- Job: hold a PCIe card in a full-height chassis slot and ground it.
- Datums: x outward-face plane, positive into the chassis; y the board's rear face, positive rearward; z the tongue's tip.
- Chassis, to PCIe CEM: 120.02 mm from tip to flange underside; face 18.42 mm wide, y -17.15 to 1.27; tongue 10.19 mm wide, tip bent 5° outward; flange reaching x -10.57, y -14.61 to 4.44.
- Chassis screw: 4.42 mm slot centred at x -5.08, y 1.27, open rearward.
- Board: edge at x 1.9; two 2.7 mm holes at x 6.0, z 26.36 and 59.16.
- Inside the chassis, nothing may stand more than 2.67 mm behind the board.
- Load: 600 N of clamping at each board hole.
- The user removes it with a cross-head driver, working from the board's front.
- Dry indoor air; 10,000 a year.

The chassis fixes most of the outline, so the design work is in joining the board. I stamp the bracket from 0.86 mm mild steel, the standard's sheet, and nickel-plate it for corrosion and a conducting surface.

Two tabs, 6.2 mm wide, bend from the face to lie flat behind the board. Relief slots 0.9 mm wide run 0.5 mm past each bend line, so the bend does not tear the face.

The screws are M2.5. Flat sheet would give them 1.9 pitches of thread. An extruded collar, 0.5 mm high, brings that to 1.36 mm, or three pitches. At 600 N the mean shear is 600 / (π x 2.5 x 1.36) = 56 MPa. The collar ends 1.36 mm behind the board, inside the 2.67 mm limit, and no loose nut has to be held.

A 5 mm hole in the face pilots the strip through the die and hangs the bracket for plating. The flange's outside corners are rounded 0.8 mm.

CAD program (FreeCAD, mm):

```python
"""Bracket."""

from math import cos, radians, sin, tan
import FreeCAD as App
import Part
from FreeCAD import Vector

KEY_X = 57.15
MOUNT_X = 4.1
MOUNT_YS = (11.2, 44)
SHEET, BEND_R, CORNER_R = 0.86, 0.7, 0.8
FACE_W, FACE_BACK = 18.42, 1.27
FACE_FRONT, FACE_MID = FACE_BACK - FACE_W, FACE_BACK - FACE_W / 2
BOARD_X = 59.05 - KEY_X
FULL_BOARD_Z = 15.16
TONGUE_W, TONGUE_L, TONGUE_R, TIP_Z, TIP_ANGLE = 10.19, 7.27, 1.91, 5.07, 5
TIP_L = (TIP_Z - (BEND_R + SHEET) * sin(radians(TIP_ANGLE))) / cos(radians(TIP_ANGLE))
FACE_HOLE_D, FACE_HOLE_UP = 5, 6.7  # above the finger edge
TAB_W, TAB_R, RELIEF_W, RELIEF_Y = 6.2, 1.27, 0.9, -1.2
TAB_HOLE_X = BOARD_X + MOUNT_X
TAB_END = TAB_HOLE_X + 3.5
TAB_THREAD = 2.5
COLLAR_H = 0.5
SCREW_SLOT_W, SCREW_SLOT_R, OVERHANG = 4.42, 2.2, 3.17
FULL_L, FULL_FLANGE, FULL_SLOT_X = 120.02, 11.43, -5.08
FULL_FRONT, FULL_BACK = FACE_FRONT + 2.54, FACE_BACK + OVERHANG
FULL_JOGS = (2.92, 4.56), (3.94, 6.48)  # back and front edge: where each leaves the flange's line and meets the face's, below the flange
NOTCH_Y0, NOTCH_Y1, NOTCH_DEPTH, NOTCH_R = FACE_FRONT + 10.92, FACE_FRONT + 13.97, 3.81, 1.5
X, Y, Z = Vector(1, 0, 0), Vector(0, 1, 0), Vector(0, 0, 1)


def rounded(corners, right, up):
    """A face from its corners (x, y, radius), counter-clockwise, with x along right and y along up."""
    points = [right * x + up * y for x, y, _ in corners]
    bends = []
    for i, (_, _, radius) in enumerate(corners):
        corner = points[i]
        before = (points[i - 1] - corner).normalize()
        after = (points[(i + 1) % len(points)] - corner).normalize()
        if radius:
            half = before.getAngle(after) / 2
            reach = radius / tan(half)
            middle = corner + (before + after).normalize() * (radius / sin(half) - radius)
            bends.append((corner + before * reach, middle, corner + after * reach))
        else:
            bends.append((corner,))
    edges = []
    for i, bend in enumerate(bends):
        edges.append(Part.makeLine(bends[i - 1][-1], bend[0]))
        if len(bend) == 3:
            edges.append(Part.Arc(*bend).toShape())
    return Part.Face(Part.Wire(edges))


def face_edges(top, back, front, back_jog, front_jog):
    """A bracket face's back and front edge as corners (y, z, radius), from the tongue up to the flange's bend."""
    shoulder = TONGUE_L + (FACE_W - TONGUE_W) / 2

    def edge(tongue, face, flange, jog):
        return [(tongue, TIP_Z, 0), (tongue, TONGUE_L, CORNER_R), (face, shoulder, CORNER_R),
                (face, top - jog[1], CORNER_R), (flange, top - jog[0], CORNER_R), (flange, top - BEND_R, 0)]
    return edge(FACE_MID + TONGUE_W / 2, FACE_BACK, back, back_jog), edge(FACE_MID - TONGUE_W / 2, FACE_FRONT, front, front_jog)


def screw_slot(x, y, mouth):
    """Corners of the chassis screw's slot about (x, y), open at y = mouth, from its side nearer the face."""
    end = y + (SCREW_SLOT_W / 2 if mouth < y else -SCREW_SLOT_W / 2)
    near, far = x + SCREW_SLOT_W / 2, x - SCREW_SLOT_W / 2
    return [(near, mouth, CORNER_R), (near, end, SCREW_SLOT_R), (far, end, SCREW_SLOT_R), (far, mouth, CORNER_R)]


def full_shape():
    """Length, the board's height, face edges, and the flange's back and front edge as corners (x, y, radius) out to its tip."""
    tip = SHEET - FULL_FLANGE
    notch = [(tip, NOTCH_Y1, CORNER_R), (tip + NOTCH_DEPTH, NOTCH_Y1, NOTCH_R), (tip + NOTCH_DEPTH, NOTCH_Y0, NOTCH_R), (tip, NOTCH_Y0, CORNER_R)]
    back = [(-BEND_R, FULL_BACK, 0), *screw_slot(FULL_SLOT_X, FACE_BACK, FULL_BACK), (tip, FULL_BACK, CORNER_R), *notch]
    front = [(-BEND_R, FULL_FRONT, 0), (tip, FULL_FRONT, CORNER_R)]
    return FULL_L, FULL_BOARD_Z, face_edges(FULL_L, FULL_BACK, FULL_FRONT, *FULL_JOGS), (back, front)


def relief(z):
    """A slot through the face at height z, from its back edge to a round end."""
    y, r = RELIEF_Y + RELIEF_W / 2, RELIEF_W / 2
    a, b = Vector(0, y, z + r), Vector(0, y, z - r)
    c, d = Vector(0, FACE_BACK + BEND_R, z - r), Vector(0, FACE_BACK + BEND_R, z + r)
    end = Part.Arc(a, Vector(0, RELIEF_Y, z), b).toShape()
    sides = [Part.makeLine(b, c), Part.makeLine(c, d), Part.makeLine(d, a)]
    return Part.Face(Part.Wire([end] + sides)).extrude(X * SHEET)


def bracket(top, board_z, face, flange):
    tab_zs = [board_z + y for y in MOUNT_YS]
    # face, with a seat and two reliefs for each tab
    part = rounded(face[0] + face[1][::-1], Y, Z).extrude(X * SHEET)
    part = part.cut(Part.makeCylinder(FACE_HOLE_D / 2, SHEET, Vector(0, FACE_MID, board_z + FACE_HOLE_UP), X))
    for z in tab_zs:
        part = part.cut(Part.makeBox(SHEET, 2 * (FACE_BACK + BEND_R), TAB_W, Vector(0, -BEND_R, z - TAB_W / 2)))
        for side in (-1, 1):
            part = part.cut(relief(z + side * (TAB_W + RELIEF_W) / 2))
    # Flange, bent outward
    back, front = flange[0][0][1], flange[1][0][1]
    flange_bend = rounded([(0, front, 0), (SHEET, front, 0), (SHEET, back, 0), (0, back, 0)], X, Y)
    flange_bend.translate(Z * (top - BEND_R))
    flange_bend = flange_bend.revolve(Vector(-BEND_R, 0, top - BEND_R), Vector(0, -1, 0), 90)
    flange_plate = rounded(flange[0] + flange[1][::-1], X, Y).extrude(Z * SHEET)
    flange_plate.translate(Z * top)
    # Tip of the tongue
    y0, y1 = FACE_MID - TONGUE_W / 2, FACE_MID + TONGUE_W / 2
    tip_bend = rounded([(0, y0, 0), (SHEET, y0, 0), (SHEET, y1, 0), (0, y1, 0)], X, Y)
    tip_bend.translate(Z * TIP_Z)
    tip_bend = tip_bend.revolve(Vector(-BEND_R, 0, TIP_Z), Y, TIP_ANGLE)
    tip_end = TIP_Z - TIP_L
    tip = rounded([(y0, tip_end, TONGUE_R), (y1, tip_end, TONGUE_R), (y1, TIP_Z, 0), (y0, TIP_Z, 0)], Y, Z).extrude(X * SHEET)
    tip.rotate(Vector(-BEND_R, 0, TIP_Z), Y, TIP_ANGLE)
    # Tabs behind the board, with tapped collars
    tabs, threads = [], []
    for z in tab_zs:
        z0, z1 = z - TAB_W / 2, z + TAB_W / 2
        tab_bend = rounded([(0, z0, 0), (SHEET, z0, 0), (SHEET, z1, 0), (0, z1, 0)], X, Z)
        tab_bend.translate(Y * -BEND_R)
        tabs.append(tab_bend.revolve(Vector(SHEET + BEND_R, -BEND_R, 0), Vector(0, 0, -1), 90))
        start = SHEET + BEND_R
        tabs.append(rounded([(start, z0, 0), (TAB_END, z0, TAB_R), (TAB_END, z1, TAB_R), (start, z1, 0)], X, Z).extrude(Y * SHEET))
        hole = Vector(TAB_HOLE_X, 0, z)
        tabs.append(Part.makeCylinder((TAB_THREAD + SHEET) / 2, SHEET + COLLAR_H, hole, Y))
        threads.append(Part.makeCylinder(TAB_THREAD / 2, SHEET + COLLAR_H, hole, Y))
    part = part.multiFuse([flange_bend, flange_plate, tip_bend, tip] + tabs)
    for thread in threads:
        part = part.cut(thread)
    return part.removeSplitter()


result = bracket(*full_shape())
Part.show(result)
```
